- Counterweight for a sliding glass pane. Two of them, one at each side, balance a pane of about 10 kg.
- The pair must match its finished pane within 100 g, so that the pane stays where it is left.
- Datum: axis and top end of the guide's shaft. The shaft is 40.5 mm square and 890 mm long, with smooth plastic walls.
- The weight hangs on the shaft's axis and travels 310 mm. At its highest, its top is 5 mm below the shaft's top.
- A 2 mm wire rope holds it by a threaded M6 terminal, which reaches 14 mm into the weight and is locked by a thin nut.
- Rope load: 50 N, with jerks when the pane meets its stops.
- Room air, 10 to 35 °C, out of sight and hard to reach later.
- Yearly need: 1600.

Each weight must bring about 5 kg into a narrow shaft and still have 310 mm to travel. Square steel bar fills the shaft best and needs only sawing, drilling and tapping.

I use 38.1 mm bar, which has 1.2 mm of play on each side. At 445 mm long it weighs 3.81² x 44.5 x 7.85 = 5070 g, so a pair is 10.1 kg. The shaft leaves 890 - 310 = 580 mm for the bar, less the 5 mm at the top. A 30 mm bar of the same mass would be 718 mm long and would not fit.

One millimetre of bar weighs 11.4 g. The saw length can therefore match a pair to its pane well within 100 g.

The M6 thread is on the bar's axis, so that the weight hangs straight and does not lean on the walls. It is tapped 20 mm deep for the terminal's 14 mm. Zinc plating of 8 µm keeps rust out of the shaft.

The part in FreeCAD (millimetres):

```python
"""Weight. The origin is on its axis at its own top end, which at its highest is 5 mm below the shaft's top."""

import FreeCAD as App
import Part
from FreeCAD import Vector

WEIGHT_BAR, WEIGHT_L = 38.1, 445  # a pair is sawn to match its sash within 100 g
WEIGHT_TAP, WEIGHT_DRILL = 20, 24  # M6 for the terminal

weight = Part.makeBox(WEIGHT_BAR, WEIGHT_BAR, WEIGHT_L,
                      Vector(-WEIGHT_BAR / 2, -WEIGHT_BAR / 2, -WEIGHT_L))
weight = weight.cut(Part.makeCylinder(3, WEIGHT_TAP, Vector(0, 0, -WEIGHT_TAP)))
weight = weight.cut(Part.makeCylinder(2.5, WEIGHT_DRILL, Vector(0, 0, -WEIGHT_DRILL)))
weight = weight.cut(Part.makeCone(0, 2.5, 1.5, Vector(0, 0, -WEIGHT_DRILL - 1.5)))

result = weight.removeSplitter()
Part.show(result)
```
